Each wing of a small drone has a servo for its aileron behind a flush cover underneath, and the servo should come out with the cover. One part must serve both wings, turned half round. The wing's opening takes a plate of 64 mm along the span by 58 mm along the chord, with M3 threads 26 mm each side of its middle along the span. The plate's seat is 1.5 mm deep, and the hole behind it is 41 mm along the span by 46 mm along the chord.

The servo lies on its side. Its body is 28.8 mm long and 13.8 mm wide, and its ears have screw holes 34.5 mm apart along the chord, for 2.2 x 6.5 mm tapping screws; their seating face lies 12 mm inboard of the arm. The shaft points outboard, 8.5 mm above the cover's outer face and 7.5 mm ahead of its middle. The 15 mm arm, 13 mm outboard of the middle, points down through the cover and swings 25° each way. Stall torque is 0.3 N m. 600 a year.

Turning the cover for the other wing puts the shaft 7.5 mm on the other side of the middle, so the arm's slot has to suit both. At the outer face the arm's edge swings 7 mm from the shaft's line, which is 14.5 mm from the middle. A slot of 36 x 5 mm, centred along the chord, clears that by 3.5 mm at either end.

The plate is 1.5 mm thick, and two posts rise from it to carry the ears. They are 5.3 mm wide and leave 29.2 mm between them, so the servo drops in with 0.2 mm at each end. At stall the linkage pulls the arm along the chord with 0.3 / 0.015 = 20 N, or 10 N a screw, and the torque adds 0.3 / 0.0345 = 8.7 N square to that. Each screw sees √(10² + 8.7²) = 13 N. The 10 N, 7 mm above the plate, bend a post of 8 x 5.3 mm with about 2 MPa, which is little for PA12. The pilot holes are 1.7 mm, and the screws bite 4.5 mm past the ears.

Plate and posts are one powder print in PA12, so servo and cover come off together with two screws, once the arm's linkage is undone.

The part in build123d (millimetres):

```python
"""Servo cover."""

from build123d import *

GLUE = 0.1  # gap between plate and servo
SIDES = (1, -1)  # the servo's two ends, along the chord
WING_Z = 212
AILERON_X = 506
SERVO_L = 28.8
SERVO_W = 13.8
EARS_PITCH = 34.5
ARM_Z = 12
BAY_X = 493
BAY_L = 64
BAY_W = 58
BAY_SCREW = 26
LID_T = 1.5
WING_SERVO_Z = WING_Z + LID_T + GLUE + SERVO_W / 2
M3 = 3.4
PILOT_2 = 1.7
UP = (Align.CENTER, Align.CENTER, Align.MIN)
TO_PORT = Rotation(0, 90, 0)  # turns z to point along x, which is outboard in either wing

ears, height = AILERON_X - ARM_Z - BAY_X, WING_SERVO_Z - WING_Z
with BuildPart() as cover:
    with BuildSketch():
        RectangleRounded(BAY_L, BAY_W, 3)
        with GridLocations(2 * BAY_SCREW, 0, 2, 1):
            Circle(M3 / 2, mode=Mode.SUBTRACT)
        with Locations((AILERON_X - BAY_X, 0)):
            SlotOverall(36, 5, rotation=90, mode=Mode.SUBTRACT)  # for the arm
    extrude(amount=LID_T)
    with Locations(*[(ears - 4, side * EARS_PITCH / 2, LID_T) for side in SIDES]):
        Box(8, EARS_PITCH - SERVO_L - 0.4, height + 2, align=UP)
    with Locations(*[Pos(ears, side * EARS_PITCH / 2, height) * TO_PORT for side in SIDES]):
        Hole(PILOT_2 / 2, 8)

result = cover.part
```
